On the left of a dog's wheelchair, a leg crosses outside the level side arm; this part clamps it there and comes off when the leg is moved. Both tubes are 23 × 16 mm ovals, the 16 mm across the cart, with 0.07 mm of paint on each face. The leg's axis crosses 21 mm outboard of the arm's and runs down, 10° backward and 12° outward. A separate moulded block, 23.2 mm along the arm and 25 mm high, with ends that slope 10° as the leg does, fills the gap between the tubes and backs the leg; its seats are cut to the unpainted tubes. Along the arm, M4 threads lie 22 and 31.5 mm either side of the crossing; screw tips must stop 4.3 mm from the arm's axis. A key must reach a button in the leg's outer face 8.5 mm below or 2 mm above the crossing, measured along the leg. Neighbouring fittings leave 85 mm of arm free. The wheel can twist the leg outward with 7.2 Nm. It is used outdoors; 10,000 are needed a year.

A compound-angled seat would be slow to mill, so the cover is injection moulded in PA6-GF30. It is 80 × 25 mm and bridges the leg with a 4 mm roof.

The leg's seat is cut to the unpainted size, so two coats make it 0.14 mm tight. Rim and screw bosses close on the arm, and more torque then adds no bending. The grip is estimated at 800 N; the twist needs 7.2 Nm/25 mm = 290 N at each edge. Each 0.1 mm of extra nip would add an estimated 30 MPa, so the mould must be tuned.

Side walls are 2.4 mm, with the inside cored out. The leg's channel opens toward the arm at 3.6° a side, because the leg's tilt uses up 2.1° of the draft. Well floors lie 13.5 mm from the arm's axis, which suits M4 × 10 screws on 0.8 mm washers. Two 5.3 mm holes admit the key.

CAD program (CadQuery, mm):

```python
"""Left cover. The origin is on the arm's axis at the crossing; x points forward, y down and z outboard."""

from math import asin, degrees, radians, sin, tan
import cadquery as cq

LEFT = 1
DRAFT = 1.5  # of mouldings
OUTER_H, OUTER_W = 23, 16
INNER_W = 9
PLAY = 0.4
BORE_W = INNER_W + PLAY
BORE_OFF = 1  # toward the buttons, which leaves the other wall thick enough to tap
LATCH_D = 5.3
M4 = 4
SCREW_L = 10
WASHER_T = 0.8
SCREW_TIP = BORE_W / 2 - BORE_OFF + 0.6  # a knuckle screw ends short of the bore at all tolerances
KNUCKLE_SCREWS = (-31.5, -22, 22, 31.5)
RAKE, SPLAY, LEG_OUT = 10, 12, 21
LEG_DROP = 82
LEG_HOLES = [-21 - 10.5 * k for k in range(7)]
COVER_L, COVER_H, COVER_RIM, COVER_CROWN = 80, 25, 3, 4
WELL_W, WELL_FLOOR = 10, SCREW_TIP + SCREW_L - WASHER_T
COVER_WALL, COVER_ROOF, WELL_WALL = 2.4, 4.2, 2
CHANNEL_DRAFT = DRAFT + degrees(asin(sin(radians(RAKE)) * sin(radians(SPLAY))))  # rake and splay tilt the leg's channel against the mould's pull


def leg_place(side):
    """The leg where it crosses the knuckle: x down the leg, z outward."""
    return cq.Location((0, 0, LEG_OUT), (1, 0, 0), side * SPLAY) * cq.Location((0, 0, 0), (0, 0, 1), side * (90 + RAKE))


def leg_section(side):
    return cq.Workplane(cq.Plane(leg_place(side) * cq.Location(cq.Plane.YZ())))


def arm_seat():
    return cq.Workplane("YZ", origin=(-COVER_L, 0, 0)).ellipse(OUTER_H / 2, OUTER_W / 2).extrude(2 * COVER_L)


def arch(side, drop):
    """All that lies under the cover's face, which rises from both ends to bridge the leg."""
    top = OUTER_W / 2 + COVER_CROWN
    points = [(-50, -30), (50, -30), (50, -10), (9, top), (-9, top), (-50, -10), (-50, -30)]
    profile = cq.Sketch().polygon([(x, y - drop) for x, y in points]).vertices(">Y").fillet(25)
    return leg_section(side).workplane(offset=-COVER_L / 2).placeSketch(profile).extrude(COVER_L)


def rounded_block(length, width, radius):
    outline = cq.Sketch().rect(length, width).vertices().fillet(radius)
    return cq.Workplane("XY", origin=(0, 0, COVER_RIM)).placeSketch(outline).extrude(2 * LEG_OUT, taper=DRAFT)


def screw_wells(wall, floor):
    inner, outer = KNUCKLE_SCREWS[2:]
    width = WELL_W + 2 * wall
    return (
        cq.Workplane("XY", origin=(0, 0, floor))
        .rarray(inner + outer + wall, 1, 2, 1)
        .slot2D(outer - inner + wall + width, width)
        .extrude(2 * LEG_OUT, taper=-DRAFT)
    )


def pins(points, radius):
    return cq.Workplane("XY").pushPoints(points).circle(radius).extrude(2 * LEG_OUT)


def cover_body(side):
    return (
        rounded_block(COVER_L, COVER_H, 4.5)
        .intersect(arch(side, 0))
        .edges()
        .filter(
            lambda e: e.BoundingBox().zmin > OUTER_W / 2
            and (abs(e.Center().y) > 5 or abs(e.Center().x) > KNUCKLE_SCREWS[-1])
        )
        .fillet(2.5)
        .cut(screw_wells(0, WELL_FLOOR))
    )


side = LEFT
screws = [(x, 0) for x in KNUCKLE_SCREWS]

coring = (
    rounded_block(COVER_L - 2 * COVER_WALL, COVER_H - 2 * COVER_WALL, 2)
    .cut(screw_wells(WELL_WALL, WELL_FLOOR - 3.5))
    .intersect(arch(side, COVER_ROOF))
)
roof = [f for f in coring.faces().vals() if f.normalAt().z > 0.5 and f.Center().z > WELL_FLOOR]
roof_edges = [e for f in roof for e in f.Edges()]
coring = (
    coring.edges()
    .filter(lambda e: sum(e.isSame(r) for r in roof_edges) == 1)
    .fillet(COVER_WALL / 3)
    .cut(pins(screws, M4))  # leaves a boss under each screw
)

channel_foot = OUTER_H / 2 + 1.75
channel_top = channel_foot - 26 * tan(radians(CHANNEL_DRAFT))
channel = (
    leg_section(side)
    .workplane(offset=-COVER_H)
    .ellipse(OUTER_H / 2, OUTER_W / 2)
    .extrude(2 * COVER_H)
    .polyline([(-channel_foot, -25), (channel_foot, -25), (channel_top, 1), (-channel_top, 1)])
    .close()
    .extrude(2 * COVER_H)
)

# the hexagon key reaches the button in the two top holes through the cover
key_holes = [(leg_place(side) * cq.Location((LEG_DROP + x, 0, OUTER_W / 2))).toTuple()[0][:2] for x in LEG_HOLES[-2:]]

cover = (
    cover_body(side)
    .cut(arm_seat())
    .cut(coring)
    .cut(channel)
    .cut(pins(screws, M4 / 2 + 0.25))
    .cut(pins(key_holes, LATCH_D / 2))
)

result = cover
```
